A servo's housing is closed from below by a cap that also protects the circuit board. Heights are from the cap's underside, and x runs from the middle toward the lead.

- Housing: 39.5 × 20 mm with 2 mm corners, resting at z = 2.1. Its motor bore, 17.1 mm, is centred at x = -9.75 and open at the bottom. From there an opening 16.6 mm wide runs to x = 18.05, its end corners cut off by 4.8 mm; a rubber lead seal fills it beyond x = 16.75.
- Board: underside at z = 2.9, 16.2 mm wide, components up to 1.5 mm deep.
- A foam pad, 4 × 7 × 2 mm at x = 13.2, must press on the board.
- Four 2 mm screws at (±17.1, ±7.35), with heads 3.5 mm across and 1 mm high, which may not stand proud.
- An O-ring of 0.5 mm cord keeps dust out of the joint.
- -10 to +60 °C.
- 10,000 a year, at low cost.

The cap carries little but screw clamping, so a moulding in PA6-GF30 does it at low cost, with every feature formed in the line of draw.

The floor is 1.0 mm thick, which leaves 1.9 mm under the board for components of 1.5 mm. A lip 0.8 mm thick rises 0.5 mm into the housing. Its round end is 16.9 mm across and centres the cap in the motor bore with 0.1 mm all round. The lip stops 0.3 mm short of the board.

A rebate 0.4 mm high and 0.6 deep runs round the upper edge. The hard faces meet when the 0.5 mm cord is squeezed by 20%, so the screws can't crush it.

The pad stands on a step at z = 1.4. The 1.5 mm left under the board squeezes it by 25%. Sinks 1.1 mm deep hide the screw heads and leave 1.0 mm for them to clamp. The bottom edge is rounded to 0.7 mm.

The model, in CadQuery:

```python
"""Base."""

import math
import cadquery as cq

CASE_L, CASE_W, CASE_R = 39.5, 20, 2
BASE_H = 2.1
ROOT_R = 0.3
SEAM_H = 0.4
SEAM_DEPTH = 0.6
X_OUTPUT = 9.75
OUTPUT_CENTRES, TRAIN_CENTRES = 10.5, 9
X_CENTRE = X_OUTPUT - OUTPUT_CENTRES
X_MOTOR = X_CENTRE - TRAIN_CENTRES
CASE_SCREW_X, CASE_SCREW_Y = 17.1, 7.35
CASE_SCREWS = [(i * CASE_SCREW_X, j * CASE_SCREW_Y) for i in (1, -1) for j in (1, -1)]
CASE_CLEAR_D = 2.2
CASE_SINK_D, CASE_SINK_H = 3.8, 1.1
MOTOR_BORE_D = 17.1
BASE_EDGE_R = 0.7
BASE_FLOOR, BASE_LIP_T, BASE_LIP_H = 1, 0.8, 0.5
BASE_SPIGOT_D = MOTOR_BORE_D - 0.2  # the lip's round end: it centres in the motor bore
PAD_L = 4
PAD_W = 7
PAD_R = 1
PAD_X = 13.2
Z_PAD = 1.4
BOARD_W = 16.2
BOARD_X1 = 16.6
BOARD_CORNER = 4


def level(z):
    return cq.Workplane("XY", origin=(0, 0, z))


def case_block(z, height, inset=0.0):
    return (
        level(z)
        .rect(CASE_L - 2 * inset, CASE_W - 2 * inset)
        .extrude(height)
        .edges("|Z")
        .fillet(CASE_R - inset)
    )


def board_block(z, height, inset=0.0):
    """Round under the motor, and clear of the case screws at the lead end."""
    y, x1, corner = BOARD_W / 2 - inset, BOARD_X1 - inset, BOARD_CORNER - inset * (2 - math.sqrt(2))
    return (
        level(z)
        .moveTo(X_MOTOR, y)
        .threePointArc((X_MOTOR - y, 0), (X_MOTOR, -y))
        .lineTo(x1 - corner, -y)
        .lineTo(x1, corner - y)
        .lineTo(x1, y - corner)
        .lineTo(x1 - corner, y)
        .close()
        .extrude(height)
    )


def lip_block(z, height, inset=0.0):
    """The base's lip follows the board, and widens into the motor bore."""
    spigot = level(z).center(X_MOTOR, 0).circle(BASE_SPIGOT_D / 2 - inset).extrude(height)
    return board_block(z, height, inset).union(spigot)


base = case_block(0, BASE_H - SEAM_H).faces("<Z").edges().fillet(BASE_EDGE_R)
base = base.union(case_block(BASE_H - SEAM_H, SEAM_H, SEAM_DEPTH))

# Lip that enters the middle case, and room for the parts on the board
base = base.union(lip_block(BASE_H, BASE_LIP_H))
base = base.cut(lip_block(BASE_FLOOR, BASE_H, BASE_LIP_T))
base = base.edges().filter(lambda e: abs(e.Center().z - BASE_FLOOR) < 1e-4).fillet(ROOT_R)

# seat for the foam pad
pad = (
    level(BASE_FLOOR)
    .center(PAD_X, 0)
    .rect(PAD_L, PAD_W)
    .extrude(Z_PAD - BASE_FLOOR)
    .edges("|Z")
    .fillet(PAD_R)
)
base = base.union(pad)

base = (
    base.faces("<Z")
    .workplane(origin=(0, 0, 0))
    .pushPoints(CASE_SCREWS)
    .cboreHole(CASE_CLEAR_D, CASE_SINK_D, CASE_SINK_H)
)

result = base
```
